Torso frame of a small indoor classroom robot, 100 a year. Datum: floor, centre line; x sideways, y rearward, z up; mm.

- Three servos: case 22.8 x 12.2 x 22.7, ears 32.3 x 2.5, output 6.1 from the rear end. Shoulder axes along x at y 14, z 141.5, ears' undersides at x ±25.8. Neck axis vertical at y 14, ears' underside at z 138. Stall 0.16 N m.
- A 38 neck flange turns at z 151.3 and must land here under a 10 N head push. Its screw heads reach z 149.8, radius 9.6.
- Base top z 32: sockets 7.94 x 15.94, 10.5 deep, at x ±25, y 3.5; inner sides undercut 0.7 from 7.9 down.
- Range sensor 45 x 20, holes 41 x 16.5, back at y -4.5, z 90.5; chips 1.6 behind.
- Battery lid 64 x 68 at y 17, screw at z 66.
- Servo retainer: screws x ±20.5, y 20.1, z 131.
- Cover catches: 0.5 inside x ±32, from y 13, z 48 and 84, 10 high.
- Radio 36 x 15.5; sensor leads pass through. The wheels' leads rise from a 14 x 12 hole in the base's top at x 0, y 8.

Servos, sensors and battery mount from the front or the back, so this is a shallow tray, 64 wide to match the battery lid, with a deep block at the top for the servos. It is printed in PLA on its front: the pockets open upward, and rails and tenons lie along the layers.

Each servo slides in from behind. Two 1.2 mm ribs a side grip its case with 0.06 mm of press, and slots take the ears. The block's top at z 151 lies 0.3 mm under the neck flange, and two lugs carry that land on behind the neck servo. A dip 21 across and 2 deep clears the horn's screw heads.

The tenons are 8 x 16 x 10. A slit frees a 0.9 mm prong on each, whose 0.5 mm barb catches the undercut. Bending it that far over 8 mm strains it about 1%, which PLA stands for a single assembly.

A cross-shaped window clears the range sensor's chips, so only its corners bear. A 54 mm wide slot below passes the leads.

CAD program (CadQuery, mm):

```python
"""Upper body."""

import cadquery as cq

LEFT, RIGHT = 1, -1
SIDES = (LEFT, RIGHT)
WALL = 2  # shells and frame
PUSH_FIT = 0.2  # a side, round what is glued or screwed in
SLIDE_FIT = 0.2  # a side
PRESS = 0.06  # on the size
LEAD_IN = 0.4
AXIS_Y = 14  # shoulders and neck
SHOULDER_Z = 141.5
SERVO_X = 25.8  # under the ears of the shoulder servos
NECK_SERVO_Z = 138  # under its ears
CATCH_Y = 13
CATCH_ZS = (48, 84)
CATCH_W = 10
CATCH_BITE = 0.5
FRAME_W, FRAME_FRONT, BAY_Y, RAIL_T, FRAME_BEVEL = 64, -4.5, 17, 3, 1.5
DECK_Z = 32  # where the two bodies meet
CRADLE_Z, CRADLE_Y = (120, 151), 20.1  # block that holds three servos; its top is the land under the neck's flange
HORN_ROOM_D, HORN_ROOM_DEPTH = 21, 2  # dip under the neck's horn screws
LUG_T, LUG_Z = 3.4, 135  # two lugs carry the land on behind the neck
RIB_ZS, RIB_W, RIB_LEAD = (-12.5, -3.5), 1.2, 2  # ribs that grip a servo's case, from its ears
TENON_X, TENON_W, TENON_D, TENON_H, SILL_H = 25, 8, 16, 10, 5
PRONG_T = 0.9
PRONG_GAP = 1
BARB = 0.5
BARB_DEPTH = 8
LEAD_SLOT_W, LEAD_SLOT_Z = 54, (49, 60)  # shared by the sensors' leads
BOSS_D = 6.5
CLAMP_X = 20.5
CLAMP_Z = 131
NECK_FLANGE_D = 38
PILOT_D = 1.6
SHORT = 6
SERVO_L, SERVO_W, SERVO_UP, SERVO_DOWN, SERVO_NEAR = 22.8, 12.2, 6.8, 15.9, 6.1
EARS_L = 32.3
EAR_T = 2.5
COLLAR_H = 4
SPLINE_H = 3
SERVO_MID = SERVO_NEAR - SERVO_L / 2
SPLINE_TOP = SERVO_UP + COLLAR_H + SPLINE_H
SONAR_Z = 90.5
SONAR_HOLES = (41, 16.5)
SONAR_WINDOWS = [(34, 22), (47, 10)]  # a cross clears its chips and solder tails, so that only its corners bear
RADIO_W = 15.5
RADIO_X = -10
RADIO_Z = 110
TIE_W, TIE_T = 2.5, 1
BOX_L = 68
BOX_Z = DECK_Z + BOX_L / 2
POST_D = 6


def facing(y):
    """The plane across the robot at y, with x and z as its axes; it looks forward."""
    return cq.Workplane("XZ", origin=(0, y, 0))


def between(x0, x1, y0, y1, z0, z1, radius=0):
    """A block by its faces; the radius rounds its edges along y."""
    block = (
        cq.Workplane("XY")
        .box(abs(x1 - x0), abs(y1 - y0), abs(z1 - z0))
        .translate(((x0 + x1) / 2, (y0 + y1) / 2, (z0 + z1) / 2))
    )
    return block.edges("|Y").fillet(radius) if radius else block


def outward(side, y, z, lead_toward):
    return cq.Location(cq.Plane((side * SERVO_X, y, z), xDir=(0, lead_toward, 0), normal=(side, 0, 0)))


SHOULDER_SERVO = {s: outward(s, AXIS_Y, SHOULDER_Z, 1) for s in SIDES}
NECK_SERVO = cq.Location(cq.Plane((0, AXIS_Y, NECK_SERVO_Z), xDir=(0, 1, 0), normal=(0, 0, 1)))


def servo_pocket():
    """Room for a servo that is pushed in lengthwise: slots take its ears, and two ribs a side grip its case."""
    side, far = SERVO_W / 2 + PUSH_FIT, SERVO_NEAR - SERVO_L - PUSH_FIT
    ears = SERVO_MID - EARS_L / 2 - PUSH_FIT
    pocket = between(far, SERVO_L, -side, side, -SERVO_DOWN - PUSH_FIT, SPLINE_TOP + PUSH_FIT)
    pocket = pocket.union(between(ears, SERVO_L, -side, side, -PUSH_FIT, EAR_T + PUSH_FIT))
    crest = (SERVO_W - PRESS) / 2
    for z in RIB_ZS:
        ribs = (
            cq.Workplane("XY", origin=(0, 0, z))
            .polyline([(far, crest), (SERVO_NEAR - RIB_LEAD, crest), (SERVO_NEAR, side), (far, side)])
            .close()
            .extrude(RIB_W / 2, both=True)
            .mirror("XZ", union=True)
        )
        pocket = pocket.cut(ribs)
    return pocket.val()


half, floor = FRAME_W / 2, FRAME_FRONT + WALL
low, top = CRADLE_Z
pocket = servo_pocket()

frame = between(-half, half, FRAME_FRONT, BAY_Y, DECK_Z, top).edges("|Z and <Y").chamfer(FRAME_BEVEL)

# cradle for three servos
frame = frame.union(between(-half, half, BAY_Y, CRADLE_Y, low, top))

# lugs under the rear of the neck's flange
lug_x = SERVO_W / 2 + PUSH_FIT
for s in SIDES:
    frame = frame.union(
        between(s * lug_x, s * (lug_x + LUG_T), CRADLE_Y, AXIS_Y + NECK_FLANGE_D / 2, LUG_Z, top)
    )

# square corners beside the shoulder servos
frame = frame.union(between(-half, half, FRAME_FRONT, FRAME_FRONT + FRAME_BEVEL, 2 * SHOULDER_Z - top, top))

# tray for the leads, and two pockets under the shoulder servos
tray = between(RAIL_T - half, half - RAIL_T, floor, CRADLE_Y, DECK_Z + SILL_H, low, WALL)
tray = tray.union(between(TENON_W / 2 - TENON_X, TENON_X - TENON_W / 2, floor, CRADLE_Y, DECK_Z, low))
for s in SIDES:
    tray = tray.union(
        between(
            s * (SERVO_W / 2 + WALL), s * (half - RAIL_T),
            floor, CRADLE_Y,
            low + WALL, SHOULDER_Z - SERVO_W / 2 - WALL,
            WALL,
        )
    )
# bosses for the screws of battery lid and servo clamp
bosses = (
    facing(floor)
    .pushPoints([(0, BOX_Z)] + [(s * CLAMP_X, CLAMP_Z) for s in SIDES])
    .circle(BOSS_D / 2)
    .extrude(floor - CRADLE_Y)
)
frame = frame.cut(tray.cut(bosses))

# bosses for the range sensor's screws
frame = frame.union(
    facing(floor).center(0, SONAR_Z).rarray(*SONAR_HOLES, 2, 2).circle(POST_D / 2).extrude(WALL - SHORT)
)

frame = frame.cut(
    between(-LEAD_SLOT_W / 2, LEAD_SLOT_W / 2, FRAME_FRONT, FRAME_FRONT + SHORT, *LEAD_SLOT_Z, WALL)
)
for w, h in SONAR_WINDOWS:
    frame = frame.cut(
        between(-w / 2, w / 2, FRAME_FRONT, FRAME_FRONT + SHORT, SONAR_Z - h / 2, SONAR_Z + h / 2, WALL / 2)
    )
frame = frame.cut(
    facing(FRAME_FRONT).center(0, SONAR_Z).rarray(*SONAR_HOLES, 2, 2).circle(PILOT_D / 2).extrude(-SHORT)
)
# slots for the radio's tie
frame = frame.cut(
    facing(FRAME_FRONT)
    .center(RADIO_X, RADIO_Z)
    .rarray(1, RADIO_W + TIE_T, 1, 2)
    .rect(TIE_W + 1.5, TIE_T + 1)
    .extrude(-SHORT)
)

frame = frame.cut(facing(BAY_Y).center(0, BOX_Z).circle(PILOT_D / 2).extrude(SHORT))
frame = frame.cut(
    facing(CRADLE_Y).pushPoints([(s * CLAMP_X, CLAMP_Z) for s in SIDES]).circle(PILOT_D / 2).extrude(SHORT)
)

# notches for the shell's catches; their floors centre it
frame = frame.cut(
    facing(CATCH_Y)
    .pushPoints([(s * half, z) for s in SIDES for z in CATCH_ZS])
    .rect(2 * CATCH_BITE + SLIDE_FIT, CATCH_W + 2 * SLIDE_FIT)
    .extrude(CATCH_Y - BAY_Y)
)

for place in (NECK_SERVO, *SHOULDER_SERVO.values()):
    frame = frame.cut(cq.Workplane(obj=pocket.moved(place)))
frame = frame.cut(
    cq.Workplane("XY", origin=(0, AXIS_Y, top)).circle(HORN_ROOM_D / 2).extrude(-HORN_ROOM_DEPTH)
)

# tenons
frame = frame.union(
    cq.Workplane("XY", origin=(0, 0, DECK_Z))
    .pushPoints([(s * TENON_X, FRAME_FRONT + TENON_D / 2) for s in SIDES])
    .rect(TENON_W, TENON_D)
    .extrude(-TENON_H)
)
frame = frame.faces("<Z").edges().chamfer(LEAD_IN)

# a slit frees a prong on each
slit_x = TENON_X - TENON_W / 2 + PRONG_T + PRONG_GAP / 2
frame = frame.cut(
    facing(FRAME_FRONT)
    .pushPoints([(s * slit_x, DECK_Z - TENON_H) for s in SIDES])
    .slot2D(2 * TENON_H, PRONG_GAP, 90)
    .extrude(-TENON_D)
)
x, z = TENON_X - TENON_W / 2, DECK_Z - BARB_DEPTH
frame = frame.union(
    facing(FRAME_FRONT + LEAD_IN)
    .polyline([(x, z), (x - BARB, z), (x - BARB, z - LEAD_IN), (x, DECK_Z - TENON_H + LEAD_IN)])
    .close()
    .extrude(2 * LEAD_IN - TENON_D)
    .mirror("YZ", union=True)
)

result = frame
```
